- A spur gear that turns a hollow shaft in a robot's elbow gearbox.
- Datum: the rear face of the shaft's ball bearing, just ahead of the gear; distances run to the rear.
- Pinion: module 2, 34 teeth, 20°, teeth from 2 to 20, centre distance 104 mm.
- Shaft: Ø35, ending at 30, with a 5 × 5 × 20 key centred at 13 that stands 2 mm out.
- Bearing: inner ring Ø43 outside, with its face at 0.
- A Ø156 gear turns on its own in front, its face also at 0. Another gear's flat face turns at 32.
- Torque on this shaft: 47 N m peak, 17 continuous, either way, at about 930 rpm. Grease.
- Must come off to the rear for service.
- 60 a year.

A centre distance of 104 mm at module 2 means 104 teeth in all, so this gear has 70. At peak the teeth carry 47.4 N m / 0.070 m = 0.68 kN over an 18 mm face. The steel is 16MnCr5, hobbed and case-hardened, because the gear reverses all day and wear would show as play at the tool. The bore is ground after hardening.

The gear has almost no room along the shaft. In front, a Ø43 collar, 2 mm long, touches only the bearing's inner ring and holds the teeth clear of the gear ahead. Behind, a Ø54 hub runs to 31, 1 mm short of the next gear.

The key carries 47.4 / 0.0175 = 2.7 kN on 15 × 2 mm, or 90 MPa. The keyway is broached right through. An M6 set screw in the rear hub, opposite the key, holds the gear along the shaft and can be loosened from outside the teeth.

The model, in FreeCAD:

```python
"""The gear, called A5 here; A4 is the gear in front of it and A6 the one behind.
z runs forward, and the bearing's rear face, the brief's 0, lies at z = 305: a distance to the rear is 305 - z."""

import math
import FreeCAD as App
import Part
from FreeCAD import Vector

BREAK = 0.5
KEY_W = 5
KEY_IN_HUB = 2.3
MODULE = 2
BACKLASH = 0.12


def polar(radius, angle):
    return radius * math.cos(math.radians(angle)), radius * math.sin(math.radians(angle))


def set_screw_hole(hub, bore, z, size=6):
    return Part.makeCylinder(size / 2, (hub - bore) / 2 + 1, Vector(-hub / 2, 0, z), Vector(1, 0, 0))


def tip_d(teeth):
    return MODULE * (teeth + 2)


def section(outside, inside, chamfer=BREAK):
    """The half section of a turned piece, with its outer corners chamfered: up the outside, down the inside."""
    corners = [(d / 2, z) for d, *ends in outside for z in ends]
    corners += [(d / 2, z) for d, *ends in reversed(inside) for z in reversed(ends)]
    points = []
    for before, (r, z), after in zip(corners[-1:] + corners, corners, corners[1:] + corners[:1]):
        legs = [(p[0] - r, p[1] - z) for p in (before, after)]
        if legs[0][0] * legs[1][1] < legs[0][1] * legs[1][0]:
            points += [(r + chamfer * a / math.hypot(a, b), z + chamfer * b / math.hypot(a, b)) for a, b in legs]
        else:
            points.append((r, z))
    return points


def turned(outside, inside):
    """A turned piece: its steps outside and inside as (diameter, from z, to z), rising."""
    points = [Vector(r, 0, z) for r, z in section(outside, inside)]
    profile = Part.Face(Part.makePolygon(points + points[:1]))
    return profile.revolve(Vector(0, 0, 0), Vector(0, 0, 1), 360)


def half_tooth(module, teeth, radius, backlash):
    """Half the angle that a 20 degree involute tooth takes at a radius."""
    pitch, pressure = module * teeth / 2, math.radians(20)
    roll = math.acos(min(pitch * math.cos(pressure) / radius, 1))
    return math.degrees((math.pi * module / 2 - backlash) / (2 * pitch) + math.tan(pressure) - pressure - math.tan(roll) + roll)


def tooth_gaps(teeth, low, high, module=MODULE, backlash=BACKLASH):
    """What a hob takes out of a blank; a tooth stands on +x."""
    pitch = module * teeth / 2
    root, foot, tip = pitch - 1.25 * module, max(pitch * math.cos(math.radians(20)), pitch - module), pitch + module + 0.2
    flank = [(r, 180 / teeth - half_tooth(module, teeth, r, backlash)) for r in (foot, pitch, tip)]
    floor = (root, min(flank[0][1], math.degrees(0.35 * module / root)))
    right = [Vector(*polar(r, -a), low) for r, a in [floor] + flank]
    left = [Vector(*polar(r, a), low) for r, a in [floor] + flank]
    gap = Part.Wire([
        Part.makeLine(right[0], right[1]),
        Part.Arc(right[1], right[2], right[3]).toShape(),
        Part.makeLine(right[3], left[3]),
        Part.Arc(left[3], left[2], left[1]).toShape(),
        Part.makeLine(left[1], left[0]),
        Part.makeLine(left[0], right[0]),
    ])
    one = Part.Face(gap).extrude(Vector(0, 0, high - low))
    return [one.rotated(Vector(0, 0, 0), Vector(0, 0, 1), 360 * (k + 0.5) / teeth) for k in range(teeth)]


def hub_keyway(bore, low, high, wide=KEY_W):
    return Part.makeBox(bore / 2 + KEY_IN_HUB, wide, high - low, Vector(0, -wide / 2, low))


teeth = 70
hub, bore = 54, 35
low, high = 285, 303  # of the wheel's teeth
rear, front = 274, 305

blank = turned([(hub, rear, low), (tip_d(teeth), low, high), (43, high, front)], [(bore, rear, front)])
# The seam of the turned faces goes into a tooth gap and the keyway, so that no tooth is split
blank.rotate(Vector(0, 0, 0), Vector(0, 0, 1), 180 / teeth)

result = blank.cut(set_screw_hole(hub, bore, 280.5))
result = result.cut(tooth_gaps(teeth, low, high))
result = result.cut(hub_keyway(bore, rear, front))
Part.show(result)
```
